Under the router's 300 x 300 mm wooden work board we need a carriage that holds it flat and rolls on an 80 mm wide rail. One per machine, 100 a year.

From the middle, y along the travel: eight wheels on M5 axles at x ±50.2, y ±31 and ±89. Those on one side have eccentric spacers with 7.1 mm lips, 2.5 mm long. The axle screws suit 4 mm of metal under their low heads. A nut block, 34 mm wide and from y 60 to 93, hangs on M5 screws at x ±10, y 70. The board takes M5 screws from below at x ±132, y 0 and ±132.

End plates on the rail, 80 mm wide, rise 8.5 mm above the carriage's underside. It must stop against them 104 mm from its middle. Behind them a motor limits the reach to 156 mm.

Loads: 5 kg of work, and a 200 N plunge near any corner. The work should sink by less than 0.5 mm.

The corners decide this part, since the load can stand 140 mm out while the wheels are only 50 mm from the middle. I use 12.7 mm plate in 6061-T6 and put metal only where load runs: two ribs 18 mm wide over the wheel rows, ribs across the ends and middle, and six tapering arms to the board's screws. Two windows take out the rest. I estimate that plate and board sink 0.3 mm together at a corner, still to be tested.

The laser cuts outline and windows, with 4 mm corners. All holes then go in on the mill in one set-up, from the top. Counterbores 8.7 mm deep leave the 4 mm that the axle screws want and bury their heads under the board.

The end ribs lie at 104 mm and act as the stops. Beyond them the corner arms start 90 mm apart, so they pass on either side of the 80 mm end plates. A 38 mm wide tongue from one end rib carries the nut block.

The part in CadQuery (millimetres):

```python
"""Table plate. The Y carriage: a frame over eight wheels, with six arms out to the board's rim. The ribs at its ends meet the end plates."""

import cadquery as cq

PITCH = 20
RAIL_W = 4 * PITCH
SLOT_MOUTH = 9.2
M5_CLEAR = 5.5
M5_CLOSE = 5.1
WHEEL_FLAT = 5.8
LARGE_WHEEL = dict(d=24, w=10.2, seat=16, press=0.07, bearing_w=5, rib=14)  # two bearings 625
WHEEL_PRELOAD = 0.06  # set by the eccentrics, with the carriage in its place
WHEEL_SINK = (SLOT_MOUTH - WHEEL_FLAT) / 2 + WHEEL_PRELOAD
OUTER_TRACK = RAIL_W / 2 + LARGE_WHEEL["d"] / 2 - WHEEL_SINK
WHEELBASE = 58
ECC_HOLE = 7.2
PLATE_Y = 41.5
PLATE_T = 6
PLATE_FACE = PLATE_Y + PLATE_T
PLATE_CBORE_D, PLATE_CBORE = 10.5, 2
HEAD_Y = PLATE_FACE - PLATE_CBORE
BLOCK_BOLTS = [(-10, -7), (10, -7)]
BED_T, BED_L, BED_REACH, BED_R = 12.7, 208, 140, 4  # a 200 N plunge bends plate and board by 0.3 at a corner, and by under 0.4 anywhere
BED_RIB, BED_END_RIB, BED_MIDDLE_RIB = 18, 24, 16
BED_ARM_ROOT, BED_ARM_TIP, BED_SIDE_ROOT, BED_SIDE_TIP = 34, 11, 22, 14
BED_NOTCH, BED_LOBE_W, BED_LOBE_Y = 90, 38, 61
BED_WHEELS, BED_NUT_Y = (-60, 60), 77  # the middles of its two sets of four wheels, and the place of its nut block
BOARD_SCREW_AT = 132


def both_sides(side):
    return side + [(-u, v) for u, v in side[::-1] if u]


def axle_holes(track, sets=(0,)):
    """The plain axles, and those on eccentrics, for a set of four wheels about each of these places."""
    return [[(side * track, y + s * WHEELBASE / 2) for y in sets for s in (-1, 1)] for side in (-1, 1)]


TABLE_INSERTS = [(s * BOARD_SCREW_AT, k * BOARD_SCREW_AT) for s in (-1, 1) for k in (-1, 0, 1)]
BED_OUTSIDE, BED_INSIDE, BED_END = OUTER_TRACK + BED_RIB / 2, OUTER_TRACK - BED_RIB / 2, BED_L / 2 - BED_END_RIB
BED_QUARTER = [(BED_REACH, BED_SIDE_TIP / 2), (BED_OUTSIDE, BED_SIDE_ROOT / 2), (BED_OUTSIDE, BED_L / 2 - BED_ARM_ROOT),
               (BED_REACH, BED_REACH - BED_ARM_TIP), (BED_REACH, BED_REACH), (BED_REACH - BED_ARM_TIP, BED_REACH), (BED_NOTCH / 2, BED_L / 2)]
BED_OUTLINE = both_sides([(x, -y) for x, y in BED_QUARTER[::-1]] + BED_QUARTER)
BED_WINDOWS = [both_sides([(BED_INSIDE, -BED_END), (BED_INSIDE, -BED_MIDDLE_RIB / 2)]),
               both_sides([(BED_INSIDE, BED_MIDDLE_RIB / 2), (BED_INSIDE, BED_END), (BED_LOBE_W / 2, BED_END), (BED_LOBE_W / 2, BED_LOBE_Y)])]
BED_NUT_BOLTS = [(x, y + BED_NUT_Y) for x, y in BLOCK_BOLTS]
BED_CBORE = PLATE_Y + BED_T - HEAD_Y

fixed, eccentric = axle_holes(OUTER_TRACK, BED_WHEELS)

plate = cq.Workplane("XY").polyline(BED_OUTLINE).close().extrude(BED_T)
for window in BED_WINDOWS:
    plate = plate.cut(cq.Workplane("XY").polyline(window).close().extrude(BED_T))

result = (
    plate.edges("|Z").fillet(BED_R)
    .faces(">Z").workplane(origin=(0, 0, 0))
    .pushPoints(TABLE_INSERTS).hole(M5_CLEAR)
    .pushPoints(fixed + BED_NUT_BOLTS).cboreHole(M5_CLOSE, PLATE_CBORE_D, BED_CBORE)
    .pushPoints(eccentric).cboreHole(ECC_HOLE, PLATE_CBORE_D, BED_CBORE)
)
```
